Two 16 mm piston rods, 44 apart, must carry one tool between them without binding.

Take the tool face as datum. The first rod ends 12.5 behind it, in two flats, 12.9 across and 5 long, above and below its axis, with an M8 thread in its end; it sets the position, mustn't turn, and needs freedom to find the pitch. The second is plain, ends 1 behind the datum, and has a flat on top, 2 deep and 7.4 long, centred at 8. It is locked last.

Customers bolt tools to two M6 threads 75 apart in the face, and to two M5 threads 75 apart on top. The machine's mounting surface is 19 below the rod axes and must be cleared.

The tool presses back with up to 1,126 N. End stops load each rod joint with 1.25 kN. We'll build 5,000 a year.

I saw it from a 6063-T6 extrusion, 16 x 36, whose rear face already has a channel 13 wide and 2 deep. A length of 96 carries the tool threads. The lower edge is 18 below the axes and clears the mounting surface by 1.

For the first rod the channel is deepened to a slot 22 long, 3.5 below the rear face. Its walls hold the flats, and its length lets the rod find the pitch. An M8 cap screw sits in a 14 mm counterbore, 9 deep, with 3.5 of metal under its head.

The second rod passes through a 16 mm bore. An M10 set screw comes down onto its flat through 10 mm of metal, enough for 8 of thread.

Pressed midway between the rods, the plate sees 1,126 x 44 / 4 over 36 x 14² / 6, about 11 MPa. Anodising protects it.

CAD program (build123d, mm):

```python
"""Plate."""

import math
from build123d import *

ROD_D = 16
PITCH = 44  # between the two rods
SIDES = (-1, 1)  # near and far
M5 = (5, 0.8, 4.2)
M6 = (6, 1, 5)
M10 = (10, 1.5, 8.5)
POINT = 140  # the drills' point angle
BREAK = 0.3  # chamfer on the mouths of holes
DIE_R = 0.4
PLATE_T, PLATE_W, PLATE_H = 16, 96, 36
CHANNEL_W, CHANNEL_DEPTH = 13, 2  # along its rear face; its walls hold rod A by the flats
TOOL_PITCH = 75  # M6 through the tool face, M5 in the top edge
TOP_THREAD_L, TOP_DRILL_L = 8, 10.5
SCREW_HOLE_D, SCREW_CBORE_D, SCREW_CBORE_L = 9, 14, 9  # for ISO 4762 M8
ROD_A_RECESS, ROD_A_SLOT_L = 3.5, 22  # the channel is deepened to a slot, along which rod A finds the pitch


def point_length(d):
    """How far a drill's point runs ahead of its full diameter."""
    return d / 2 / math.tan(math.radians(POINT / 2))


def half_section(*corners):
    """A sketch to revolve about z, from its (radius, z) corners."""
    with BuildSketch(Plane.XZ, mode=Mode.PRIVATE) as half:
        Polygon(*corners, align=None)
    return half.sketch


def turned(*corners):
    section = half_section(*corners)
    with BuildPart() as solid:
        revolve(section, Axis.Z)
    return solid.part


def plain_hole(d, depth):
    """The room of a flat-bottomed hole with a chamfered mouth, from z = 0 down."""
    return turned((0, 0), (0, -depth), (d / 2, -depth), (d / 2, -BREAK), (d / 2 + BREAK, 0))


def tapped_hole(thread, length, drilled, flat=False):
    """The room of a blind tapped hole with a chamfered mouth, from z = 0 down."""
    r, core = thread[0] / 2, thread[2] / 2
    tip = drilled + (0 if flat else point_length(thread[2]))
    return turned((0, 0), (0, -tip), (core, -drilled), (core, -length), (r, -length), (r, -BREAK), (r + BREAK, 0))


def facing(at, outward):
    """A place on a face, with z pointing out of it."""
    return Location(Plane(at, z_dir=outward))


def plate_section():
    """The plate's extrusion, from the tool face to the rear and about its mid height."""
    with BuildSketch() as section:
        Rectangle(PLATE_T, PLATE_H, align=(Align.MIN, Align.CENTER))
        with Locations((PLATE_T, 0)):
            Rectangle(2 * CHANNEL_DEPTH, CHANNEL_W, mode=Mode.SUBTRACT)
        fillet(section.vertices(), DIE_R)
    return section.sketch


rod_bore = plain_hole(ROD_D, PLATE_T / 2)
counterbore, top_hole = plain_hole(SCREW_CBORE_D, SCREW_CBORE_L), tapped_hole(M5, TOP_THREAD_L, TOP_DRILL_L)
tool_hole, set_screw_hole = plain_hole(M6[0], PLATE_T / 2), plain_hole(M10[0], PLATE_H / 2)
profile = Plane.XZ * plate_section()
with BuildPart() as plate:
    extrude(profile, PLATE_W / 2, both=True)
    # rod A: a slot behind, the cap screw's head in front
    with BuildSketch(Plane.YZ.offset(PLATE_T)):
        with Locations((-PITCH / 2, 0)):
            SlotOverall(ROD_A_SLOT_L, CHANNEL_W)
    extrude(amount=-ROD_A_RECESS, mode=Mode.SUBTRACT)
    with Locations(facing((0, -PITCH / 2, 0), (-1, 0, 0))):
        Hole(SCREW_HOLE_D / 2)
        add(counterbore, mode=Mode.SUBTRACT)
    # rod B: a through bore, and the set screw's thread down into it
    with Locations(facing((0, PITCH / 2, 0), (-1, 0, 0)), facing((PLATE_T, PITCH / 2, 0), (1, 0, 0))):
        add(rod_bore, mode=Mode.SUBTRACT)
    with Locations((PLATE_T / 2, PITCH / 2, PLATE_H / 2)):
        add(set_screw_hole, mode=Mode.SUBTRACT)
    # threads for the tool
    with Locations(*[facing((x, side * TOOL_PITCH / 2, 0), (out, 0, 0)) for x, out in ((0, -1), (PLATE_T - CHANNEL_DEPTH, 1)) for side in SIDES]):
        add(tool_hole, mode=Mode.SUBTRACT)
    with Locations(*[(PLATE_T / 2, side * TOOL_PITCH / 2, PLATE_H / 2) for side in SIDES]):
        add(top_hole, mode=Mode.SUBTRACT)

result = plate.part
```
